The vertical slide of a scanner runs on two of these blocks, one 78 mm above the other, and 80 a year are needed, all alike. Relative to the lift screw's axis at the block's underside, two 12 mm shafts stand 27 mm to either side in 19 × 28 mm ball bushings, a plate that carries the sensing head lies against the front 37.5 mm ahead with M5 screws 15 mm to either side and 17.5 mm up, and a limit switch below is tripped by an M4 bolt 9.1 mm to the right and 21.15 mm ahead. The upper block holds the ball nut, which enters from below with a 28 mm body and four M5 screws on a 38 mm circle, while the screw just passes through the lower one; 150 N at 10 mm from the head's end loads the lower block with 488 N front to back and 17.6 N m of twist.

Making both blocks the same means one jig and no way to mix them up, at the price of a few unused threads. Each is 6061-T6 bar, 78 × 60 × 35 mm. The nut's 28 mm bore and the two 19 mm bushing seats are bored in one set-up, because any error between them would bind the slide; in the lower block the same 28 mm bore simply clears the screw.

The 35 mm height houses a 28 mm bushing with 3.5 mm to spare at each end. Sideways, 3.5 mm of metal remains between nut and bushing seats and 2.5 mm outside the bushings.

A bump puts 244 N on each bushing, and its twist up to 17,600 / 54 = 326 N more on one. Threads for plate and nut are M5, 12 mm deep. The M4 thread is 15 mm deep, so the trip bolt can be screwed in or out to set the height and locked with a nut.

CAD program (CadQuery, mm):

```python
"""Z block."""

import cadquery as cq

PITCH = {3: 0.5, 4: 0.7, 5: 0.8, 6: 1, 8: 1.25}
TAP_DRILL = {3: 2.5, 4: 3.3, 5: 4.2, 6: 5, 8: 6.8}
NUT = 28
Z_BUSH = (19, 28)
BUTTON = (9.1, 30, 5.15)
Z_WIDTH = 78
Z_BLOCK = 35
Z_GAUGE = 54
BOTTOM_PLATE_Y = (-16, 39)
Z_BLOCK_Y = (-37.5, 22.5)
TAPPET = (4, 16)


def tap(spots, d, depth):
    """Cuts tapped holes at the spots; a thread's drill goes three pitches deeper."""
    return spots.cboreHole(TAP_DRILL[d], d, depth, depth + 3 * PITCH[d])


front, rear = Z_BLOCK_Y

# Seen from below, so y is reversed
bottom_face = cq.Workplane(cq.Plane(origin=(0, 0, 0), xDir=(1, 0, 0), normal=(0, 0, -1)))
front_face = cq.Workplane("XZ", origin=(0, front, Z_BLOCK / 2))

result = (
    cq.Workplane("XY")
    .box(Z_WIDTH, rear - front, Z_BLOCK)
    .translate((0, (front + rear) / 2, Z_BLOCK / 2))
)

# Nut and bush seats
result = result.copyWorkplane(bottom_face).pushPoints([(0, 0)]).hole(NUT)
result = result.copyWorkplane(bottom_face).rarray(Z_GAUGE, 1, 2, 1).hole(Z_BUSH[0])

# Nut bolts, block bolts and striker
result = tap(result.copyWorkplane(bottom_face).polarArray(19, 45, 360, 4), 5, 12)
result = tap(result.copyWorkplane(front_face).rarray(30, 1, 2, 1), 5, 12)
result = tap(
    result.copyWorkplane(bottom_face).pushPoints([(BUTTON[0], BUTTON[2] - BOTTOM_PLATE_Y[0])]),
    TAPPET[0],
    15,
)
```
